This is the inner face of an insulated oven drawer front. It closes the chamber's mouth, holds in the door's filling and joins the door to the tray.

Datum: x from the centre, z from the bench.

- It faces about 200 °C, flux fumes and wiping with alcohol; the door's outer box stays near 60 °C.
- The box round it is 285 wide inside, with its top at z 73. It must not touch the box, hot or cold.
- The case's sill, at z 13, passes below.
- Window 160 x 28, corners 4, centred at z 52. A gasket 170 x 38 is cemented round it.
- Four M3 screws clamp it to the cool outer skin at x ±100, z 61 and x ±113, z 25.
- The tray's front wall, 0.8 mm stainless, lies against it from z 37 to 51, between x 82 and 117.5 on each side.
- Drawer pull up to 25 N. 3,000 a year.

The face sees heat, flux and alcohol, and it is joined to a stainless tray. Bare stainless 304 needs no coating there and can be spot-welded to the tray's wall. A flat plate of 1 mm is enough; laser cutting makes it in one step with no bends.

Thermal growth and the screws' play set the outline. From 20 to 200 °C a width of 284 mm would grow by 284 x 17e-6 x 180 = 0.87 mm, or 0.43 mm a side. In a 285 mm box that would leave only 0.07 mm of a 0.5 mm gap, and only if the plate sat dead centre. Its 4 mm holes let it sit 0.5 mm off place, which alone would close such a gap at a side or at the top.

So the outline is 282 x 57 mm, from z 15 to 72: 1.5 mm inside the box at each side, 1 mm below its top and 2 mm above the sill. It grows by 0.43 mm a side and by 57 x 17e-6 x 180 = 0.17 mm in height; hot and at worst off place, that leaves 1.5 - 0.5 - 0.43 = 0.57 mm at a side and 1 - 0.5 - 0.17 = 0.33 mm at the top.

The screw holes are 4 mm. At x 113 the plate moves out by up to 0.35 mm, and an M3 screw has 0.5 mm of room there if the plate sits dead centre. Off place, one hole may already bear on its screw, and growth then pushes the plate back toward the centre. The pair has room for that: its holes move 226 x 17e-6 x 180 = 0.69 mm apart, and have 1 mm of play between them. The window is cut to the given 160 x 28 mm, and the outer corners have a 2 mm radius.

The model, in CadQuery:

```python
"""Drawer back. The door's hot face, in bare stainless steel, spot-welded to the tray's front wall.

Drawn lying flat: y here is the brief's z, the height from the bench; the side toward the tray lies on z = 0.
"""

import cadquery as cq

SIDES = (-1, 1)
STEEL = 1.0
BEND = 2 * STEEL  # outer radius
SEAM_HOLE = 4
BOX_W = 287
WINDOW_W, WINDOW_H, WINDOW_R, WINDOW_Z = 160, 28, 4, 52
HEEL_Z = 15  # what passes over the sill clears it by 2
BACK_W = BOX_W - 5  # 1.5 clear inside the box at each side, and 1 at its top, for growth and the screws' play
BACK_H = 57
BACK_SCREWS = [(s * 100, 61) for s in SIDES]
EAR_SCREWS = [(s * 113, 25) for s in SIDES]
DOOR_HOLES = BACK_SCREWS + EAR_SCREWS  # four M3 screws in steatite spacers are all that joins the hot face to the outer skin: 0.05 W/K

window = (
    cq.Workplane("XY")
    .center(0, WINDOW_Z)
    .rect(WINDOW_W, WINDOW_H)
    .extrude(STEEL)
    .edges("|Z")
    .fillet(WINDOW_R)
)
holes = cq.Workplane("XY").pushPoints(DOOR_HOLES).circle(SEAM_HOLE / 2).extrude(STEEL)

back = (
    cq.Workplane("XY")
    .center(0, HEEL_Z + BACK_H / 2)
    .rect(BACK_W, BACK_H)
    .extrude(STEEL)
    .edges("|Z")
    .fillet(BEND)
    .cut(window)
    .cut(holes)
)

result = back
```
